- Leads dust from the bin of a robot vacuum to a port in its tail when the dock sucks the bin empty.
- Datum: the robot's inner floor (z = 0), the bin's back wall (y = 0, tail toward +y) and the port's centreline (x = 0).
- The bin drops in from above. On its back is a 4 mm foam gasket, to be squeezed to about 2.5 mm. Its opening is 20 mm wide and reaches up to z = 25.
- Tail wall: inner face at y = 106, port from x = −9.5 to 9.5 and z = 2.2 to 21.
- The floor is flat and closed. It has two screw bosses, tops at z = 8, at (−16, 11) and (16.5, 63).
- A small water pump stands above, with feet at z = 32 and screw holes at (0, 25) and (0, 75). The channel carries it.
- A fan stands at x = 13 above z = 18, a water tank at x = −14.
- Suction 20 kPa; hair and fluff must not catch.
- 60,000 a year.

The robot's floor can be the fourth wall, so this is an upside-down trough: open below and at both ends, and moulded in ABS with a straight pull. A bead of sealant under its edges closes it.

Inside it is 20 mm wide and 22 mm high, a little more than the port, so nothing narrows before the tail. The upper corners have a 1 mm radius. The walls are 1.8 mm; under 20 kPa the 20 mm roof sees less than 2 MPa.

Its side walls start at y = 2.2 mm, about 2.7 mm behind the bin's slightly leaning wall, and squeeze the gasket. The gasket's opening reaches above the roof, which ends at z = 23.8: alone, the roof would leave a slot at least 1.2 mm high and 20 mm wide, where air leaks in. So a lip stands across the roof's whole front, flush with the side walls' ends, 2 mm thick and up to z = 29, and presses on the gasket above its opening. The lip's top edge is bevelled, 1.3 mm high over 2 mm, because the gasket slides down over it each time the bin goes in.

Two ears, 2 mm thick, lie on the floor's bosses, with low ribs under them that let the mould draw. Two screw posts on the roof, 8.2 mm high, carry the pump.

CAD program (CadQuery, mm):

```python
"""Emptying channel. The origin is the robot's, on the ground under its centre; the brief's datum lies at (-30, 57, 27)."""

import math
import cadquery as cq

DRAFT = 0.55
LEAN = math.tan(math.radians(DRAFT))
WALL = 2.0
COVE = 1
PILOT = 2.3
CLEAR = 3.3
BOSS = 6.0
REAR_Z = 25
REAR_FLOOR = REAR_Z + WALL
CHANNEL_X, CHANNEL_W, CHANNEL_TOP, DUCT_Y, EAR_Z = -30, 20, 49, 59.2, 35
CHANNEL_SCREWS = [(-46, 68), (-13.5, 120)]
TAIL_Y = 165
PUMP_SCREWS = [(CHANNEL_X, 82), (CHANNEL_X, 132)]
PUMP_Z = 59
LIP_TOP = 56  # the opening in the bin's gasket reaches up to 52


def drafted(width, y0, y1, z0, z1):
    """A block along the channel, narrowing from z0 up to z1."""
    return (
        cq.Workplane("XY", origin=(CHANNEL_X, y0, z0))
        .rect(width, y1 - y0, centered=(True, False))
        .extrude(z1 - z0, taper=DRAFT)
    )


x, half = CHANNEL_X, CHANNEL_W / 2
roof = CHANNEL_TOP + 1.8
part = drafted(2 * (half + 1.8), DUCT_Y, TAIL_Y - WALL - 0.05, REAR_FLOOR, roof)
# A lip over the roof's front presses on the gasket; drawn from the floor, it lies flush with the walls and is 2 thick above the roof
part = part.union(drafted(2 * (half + 1.8), DUCT_Y, DUCT_Y + 2.5, REAR_FLOOR, LIP_TOP))

# Low ribs along a wall, under the ears: they lean the other way, so that the core draws
top_half = half + 2
foot_half = top_half - LEAN * (EAR_Z - REAR_FLOOR)
backing = (
    cq.Workplane("XZ")
    .polyline([
        (x - foot_half, REAR_FLOOR),
        (x + foot_half, REAR_FLOOR),
        (x + top_half, EAR_Z),
        (x - top_half, EAR_Z),
    ])
    .close()
    .extrude(-TAIL_Y)
)
for (ear_x, ear_y), width in zip(CHANNEL_SCREWS, (7, 7.2)):
    middle = (ear_x + x) / 2
    length = abs(ear_x - x) + width
    ear = cq.Workplane("XY", origin=(middle, ear_y, EAR_Z)).slot2D(length, width).extrude(WALL)
    rib = (
        cq.Workplane("XY", origin=(middle, ear_y, REAR_FLOOR))
        .slot2D(length, width)
        .extrude(EAR_Z - REAR_FLOOR)
        .intersect(backing)
    )
    part = part.union(ear).union(rib)

# The duct, with round corners under the roof
room = drafted(CHANNEL_W, 50, 170, REAR_FLOOR - 1, CHANNEL_TOP).faces(">Z").edges().fillet(COVE)
part = part.cut(room)

part = part.cut(
    cq.Workplane("XY", origin=(0, 0, EAR_Z - 1)).pushPoints(CHANNEL_SCREWS).circle(CLEAR / 2).extrude(4)
)

# Screw bosses, cored down to the roof
part = part.union(
    cq.Workplane("XY", origin=(0, 0, roof - 0.5))
    .pushPoints(PUMP_SCREWS)
    .circle(BOSS / 2 + LEAN * (PUMP_Z - roof))
    .extrude(PUMP_Z - roof + 0.5, taper=DRAFT)
)
part = (
    part.copyWorkplane(cq.Workplane("XY", origin=(0, 0, PUMP_Z)))
    .pushPoints(PUMP_SCREWS)
    .cskHole(PILOT, PILOT + 0.8, 90, depth=PUMP_Z - roof)
)

# Bevels the duct's top edge, over which the bin's gasket slides down
lead_in = (
    cq.Workplane("YZ")
    .polyline([
        (DUCT_Y, LIP_TOP - 1.3),
        (DUCT_Y + 2, LIP_TOP),
        (DUCT_Y + 2, LIP_TOP + 1),
        (DUCT_Y, LIP_TOP + 1),
    ])
    .close()
    .extrude(60, both=True)
)
result = part.cut(lead_in)
```
